The rudder of a drone hangs on three hinges along the rear edge of a foam fin. One part is wanted to anchor all three. Datum: hinge line, at the rudder's mid-height, on the fin's mid-plane.
- Hinge shanks: 3 mm diameter, reaching 20 mm forward, at 105 mm up, 0 and 115 mm down; to be glued in.
- Knuckle recesses end 5.2 mm ahead of the hinge line.
- Fin: 16 mm thick. It thins evenly to 2 mm over its last 76 mm. The trailing edge is 64 mm behind the hinge line at mid-height, and leans forward 33 mm in 338 mm of height.
- A carbon tube, 8 mm across, runs upright through the fin, its axis 56 mm ahead of the hinge line.
- Glass skin is laid on both sides afterwards.
- A stalled servo loads the hinges with 45 N.
- Needed: 50 a year.

A single strip sets the three bores in line with one another, which separate anchors would leave to the fitter. It is 250 × 16.5 mm and 2.5 mm thick, and lies flush in the fin's left face. Its bond area of about 4,100 mm² makes 45 N negligible.

At each hinge a rib, 7 × 12 mm, runs through the whole fin, so that both glass skins hold it. Each rib has a 3.3 mm bore on the mid-plane, with room for glue round the 3 mm shank. Strip and ribs start 6.5 mm ahead of the hinge line, behind which the knuckles need their recesses, and end at most 23 mm ahead, well short of the carbon tube.

Toward the top the fin is already thinning here. The outside follows it, and the strip's rear edge falls to about 0.9 mm at the upper end. Powder printing in PA12 makes this tapered shape as easily as a flat one, and needs no tool.

CAD program (CadQuery, mm):

```python
"""Fin hinge spar.

Drawn where it sits in the aircraft: x to the right, y ahead, z up.
The brief's datum lies at RUDDER_AT, (0, -1178, 383); RUDDER_HINGES count downward from it.
"""

import cadquery as cq

NOTCH_R = 2.5
RUDDER_HINGES = (-105, 0, 115)
BLOCK_W, BLOCK_Y, BLOCK_BORE = 30, (6.5, 23), 3.3
BLOCK_RIB_W = 7
BLOCK_RIB_Y = (6.5, 18.5)
FIN_STRIP = 2.5
TAIL_T, TAIL_EDGE, TAIL_WEDGE = 16, 2, 76  # thickness, trailing edge, length of the rear wedge
FIN_TRAIL = ((-1256, 240), (-1223, 578))
RUDDER_AT = (0, -1178, 383)


def trailing_wedge(line):
    """Thins a slab toward its trailing edge, which lies along the plane's normal; the plane's x points ahead."""
    (y0, z0), (y1, z1) = line
    plane = cq.Plane(origin=(0, y0, z0), xDir=(0, z1 - z0, y0 - y1), normal=(0, y1 - y0, z1 - z0))
    far, half = 600, TAIL_EDGE / 2
    rise = half + far * (TAIL_T - TAIL_EDGE) / 2 / TAIL_WEDGE
    return (
        cq.Workplane(plane)
        .polyline([(0, half), (0, -half), (far, -rise), (far, rise)])
        .close()
        .extrude(far, both=True)
    )


# A flat face on the fin's left; x points down, y ahead, z into the core.
face = cq.Plane(
    origin=(-TAIL_T / 2, RUDDER_AT[1], RUDDER_AT[2]),
    xDir=(0, 0, -1),
    normal=(1, 0, 0),
)

# One plate for all hinges
top, bottom = min(RUDDER_HINGES) - BLOCK_W / 2, max(RUDDER_HINGES) + BLOCK_W / 2
plate = (
    cq.Workplane(face)
    .center((top + bottom) / 2, sum(BLOCK_Y) / 2)
    .rect(bottom - top, BLOCK_Y[1] - BLOCK_Y[0])
    .extrude(FIN_STRIP)
    .edges("|X")
    .fillet(NOTCH_R)
)

# Hinge ribs, through the full thickness of the fin
ribs = (
    cq.Workplane(face)
    .pushPoints([(x, sum(BLOCK_RIB_Y) / 2) for x in RUDDER_HINGES])
    .rect(BLOCK_RIB_W, BLOCK_RIB_Y[1] - BLOCK_RIB_Y[0])
    .extrude(TAIL_T)
    .edges("|X")
    .fillet(NOTCH_R)
)

# Bores along the hinge ribs
bores = (
    cq.Workplane("XZ", origin=RUDDER_AT)
    .pushPoints([(0, -x) for x in RUDDER_HINGES])
    .circle(BLOCK_BORE / 2)
    .extrude(BLOCK_RIB_Y[1] + 2, both=True)
)

result = plate.union(ribs).intersect(trailing_wedge(FIN_TRAIL)).cut(bores)
```
